A hydropneumatic cylinder balances a robot's arm. Its head is pulled onto the end of the barrel by screws, and this part is what they pull against. All distances run back from the barrel's end face.

- Barrel: outside thread M76×2, from 16 to 40 mm.
- Head: 110 mm across, its near face at 14 mm. It must be free to stand at any angle to the barrel until the screws are tight.
- Screws: eight M8 on a 92 mm circle, evenly spaced, parallel to the barrel. Their tips end at 33 mm.
- Preload: 20 kN a screw, 160 kN together. Oil at 250 bar pushes the head off with up to 84 kN, pulsing with each stroke.
- Room: accumulators leave a radius of 65 mm round the axis.
- Splash water, 0 to 55 °C; 1,500 a year.

A ring with an inside thread lets the head take any angle: the ring simply turns with it on the barrel until the screws pull both tight. Welding a collar on would fix the angle.

It is turned from C45 tube, then drilled, tapped and painted.

- Length 19 mm, from 17 to 36 mm behind the barrel's end. This stays on the thread and leaves a 3 mm gap to the head, so the screws can always draw.
- Thread shear, counting half the cylinder as metal: 160,000 / (π × 75 × 19 / 2) = 71 N/mm².
- The M8 holes are tapped through. The screws engage for 16 mm, twice their diameter.
- Outside 110 mm, flush with the head, leaves 5 mm of wall beyond the screws; 4 mm remain toward the barrel's thread.

CAD program (build123d, mm):

```python
"""Barrel flange. z runs along the barrel toward the head; the barrel's end face is at z = 389."""

import math
from collections import namedtuple
from types import SimpleNamespace as Sizes
from build123d import *

BARREL = Sizes(d=76, bore=60, honed=60.05, start=50, end=389, foot_thread=64, pitch=2, grip=18, spigot=(72, 14))
HEAD = Sizes(d=110, start=375, end=424, ports=400, flats=50, circle=92, port=(18, 1.5), screw=(8, 80))
BARREL_FLANGE = (353, 372)  # a ring on the barrel's thread, from which the head is drawn onto the barrel's end


def polar(radius, angle, about=(0, 0)):
    return about[0] + radius * math.cos(math.radians(angle)), about[1] + radius * math.sin(math.radians(angle))


def circle_of(diameter, count, start=0, about=(0, 0)):
    return [polar(diameter / 2, start + 360 * k / count, about) for k in range(count)]


def outline(corners):
    """A flat face through corners (x, y) or (x, y, radius)."""
    area = sum(a[0] * b[1] - b[0] * a[1] for a, b in zip(corners, [*corners[1:], corners[0]]))
    with BuildSketch() as sketch:
        Polygon(*[c[:2] for c in (corners if area > 0 else corners[::-1])], align=None)
        for x, y, radius in (c for c in corners if len(c) == 3):
            fillet(sketch.vertices().sort_by_distance((x, y, 0))[0], radius)
    return sketch.sketch


def turned(profile, at=Location()):
    """A body of revolution through (radius, z) or (radius, z, corner radius), about the z axis of at."""
    with BuildPart() as body:
        revolve(Plane.XZ * outline(profile), Axis.Z)
    return body.part.moved(at)


def slab(corners, z0, z1, taper=0, at=Location()):
    """An outline drawn from z0 to z1, narrowing by taper on its way."""
    with BuildPart() as body:
        extrude(Pos(0, 0, z0) * outline(corners), z1 - z0, taper=taper)
    return body.part.moved(at)


def rounded(body, end, radius):
    """Rounds the edges of its lower (0) or upper (-1) end."""
    return body.fillet(radius, body.edges().group_by(Axis.Z)[end])


def oblong(x0, x1, y0, y1, radius=0):
    return [(x, y, radius) if radius else (x, y) for x, y in ((x0, y0), (x1, y0), (x1, y1), (x0, y1))]


def sleeve(outside, bore, z0, z1, edge=0.5):
    """The profile of a ring with a lead-in at both outer edges."""
    r = outside / 2
    return [(bore / 2, z0), (r - edge, z0), (r, z0 + edge), (r, z1 - edge), (r - edge, z1), (bore / 2, z1)]


Seat = namedtuple("Seat", "places d height hollow fit", defaults=(0, 0))  # a round floor, cleared to height; hollow: open as cast; fit: depth of an H7 wall
Drilling = namedtuple("Drilling", "places d depth thread pitch length reamed", defaults=(0, 0, 0, False))
Flat = namedtuple("Flat", "places d wide long height root", defaults=(0,))  # an oblong floor, cleared to height; d: the cutter, which rounds its corners and its root
Slot = namedtuple("Slot", "places d long depth")  # round-ended, along x
COARSE = {3: 0.5, 4: 0.7, 5: 0.8, 6: 1, 8: 1.25, 10: 1.5, 12: 1.75, 16: 2, 20: 2.5}
FLIP = Rot(180, 0, 0)
LEAD_IN = 0.8


def spots(points, z=0, down=False, at=Location()):
    return [at * Pos(x, y, z) * (FLIP if down else Location()) for x, y in points]


def tapped(places, size, length, pitch=None):
    pitch = pitch or COARSE[size]
    return Drilling(places, round((size - pitch) * 20) / 20, length + 3 * pitch, size, pitch, length)


def tapped_through(places, size, wall, pitch=None):
    return tapped(places, size, wall + 2 * (pitch or COARSE[size]), pitch)


def cutter(feature):
    r = feature.d / 2
    if isinstance(feature, Slot):
        with BuildPart() as room:
            with BuildSketch(Plane.XY.offset(-feature.depth)):
                SlotOverall(feature.long, feature.d)
            extrude(amount=feature.depth + 2)
        return room.part
    if isinstance(feature, Seat):
        mouth = [(r, feature.fit - LEAD_IN), (r + LEAD_IN, feature.fit), (r + LEAD_IN, feature.height)] if feature.fit else [(r, feature.height)]
        return turned([(0, 0), (r, 0), *mouth, (0, feature.height)])
    if isinstance(feature, Flat):
        room = slab(oblong(-feature.wide / 2, feature.wide / 2, -feature.long / 2, feature.long / 2, r), 0, feature.height)
        return rounded(room, 0, feature.root) if feature.root else room
    mouth = [(r, -feature.length), (feature.thread / 2, -feature.length), (feature.thread / 2, 2)] if feature.thread else [(r, 2)]
    return turned([(0, -feature.depth - r / math.tan(math.radians(59))), (r, -feature.depth), *mouth, (0, 2)])


def machine(features):
    """Cuts seats and holes out of the part that is being built."""
    if features:
        add([tool.moved(place) for feature, tool in zip(features, map(cutter, features)) for place in feature.places], mode=Mode.SUBTRACT)


GLAND_SCREWS = circle_of(HEAD.circle, 8, 22.5)
BARREL_FLANGE_HOLES = [tapped_through(spots(GLAND_SCREWS, BARREL_FLANGE[1]), HEAD.screw[0], BARREL_FLANGE[1] - BARREL_FLANGE[0])]

with BuildPart() as flange:
    add(turned(sleeve(HEAD.d, BARREL.d, *BARREL_FLANGE, 1)))
    machine(BARREL_FLANGE_HOLES)

result = flange.part
```
